- The grip of a hand-worked switch in an electrical cabinet, pulled and pushed by one hand, sometimes gloved.
- It stands on the flat crown of a steel bracket, about 17 × 25 mm and 3 mm thick. Datum: the centre of that seat.
- One M8 × 30 socket screw on the axis holds it, with a nut under the bracket. The screw's head is 13 mm across and 8 mm high, on a 16 × 1.6 mm washer. Nut and washers below need 10.4 mm of it.
- Fingers must not slide down onto the bracket.
- The surface must insulate and stay rigid in warm cabinet air.
- Sideways load: 300 N, centred 62 mm above the seat.
- Room above the seat: 150 mm.
- Quantity: 5,000 a year.

BMC insulates, stays stiff when warm and can be moulded thick, so the handle is compression moulded in it. It is hollow. A core leaves a bore that narrows from 21 mm at the top to 19 mm at the floor, wide enough for the 16 mm washer and a key.

The floor is 12.5 mm thick. With the washer, bracket and lower fastenings, that uses 27.5 mm of the 30 mm screw.

The grip widens from 28.5 to 38.5 mm towards the top, so a pulling hand does not slip off. At its foot a 58 mm guard, 7 mm thick at the rim, keeps fingers from the bracket. The whole handle is 110 mm long, which leaves about 95 mm for the hand. Just above the guard, 300 N × 48 mm on about 1,820 mm³ gives 8 MPa. Outer edges have 3 mm radii.

CAD program (OpenSCAD, mm):

```openscad
// Handle.

$fn = 180;

CLEAR = 9;  // clearance hole for M8, ISO 273
DRAFT = 1;
HANDLE_L = 110;
BOSS_D = 28;
GUARD_D = 58;
GUARD_FROM = 7;
GUARD_TO = 14;
GRIP_D = 28.5;
TOP_D = 38.5;
BORE_D = 21;
HANDLE_R = 3;
FLOOR = 12.5;  // seat of the handle screw
FLOOR_D = 19;

slope = (GUARD_D - GRIP_D) / 2 * tan(3 * DRAFT);

// corners of the section: [x, y, fillet radius]
section = [
    [CLEAR / 2, 0, 0],
    [BOSS_D / 2, 0, HANDLE_R],
    [BOSS_D / 2, GUARD_FROM - slope, HANDLE_R],
    [GUARD_D / 2, GUARD_FROM, HANDLE_R],
    [GUARD_D / 2, GUARD_TO, HANDLE_R],
    [GRIP_D / 2, GUARD_TO + slope, HANDLE_R],
    [TOP_D / 2, HANDLE_L, HANDLE_R],
    [BORE_D / 2, HANDLE_L, HANDLE_R / 2],
    [FLOOR_D / 2, FLOOR, 0],
    [CLEAR / 2, FLOOR, 0]
];

function xy(p) = [p[0], p[1]];
function unit(v) = v / norm(v);

// points of the arc with radius r that rounds corner p between a and b
function arc(a, p, b, r, steps = 24) =
    let (
        u = unit(a - p),
        v = unit(b - p),
        half = acos(u * v) / 2,
        centre = p + unit(u + v) * r / sin(half),
        start = p + u * r / tan(half) - centre,
        from = atan2(start[1], start[0]),
        sweep = sign(v[0] * u[1] - v[1] * u[0]) * (180 - 2 * half)
    )
    [for (i = [0 : steps])
        let (t = from + sweep * i / steps)
        centre + r * [cos(t), sin(t)]];

module rounded_polygon(corners) {
    n = len(corners);
    polygon([
        for (i = [0 : n - 1])
            let (p = xy(corners[i]), r = corners[i][2])
            each (r == 0
                ? [p]
                : arc(xy(corners[(i + n - 1) % n]), p, xy(corners[(i + 1) % n]), r))
    ]);
}

rotate_extrude()
    rounded_polygon(section);
```
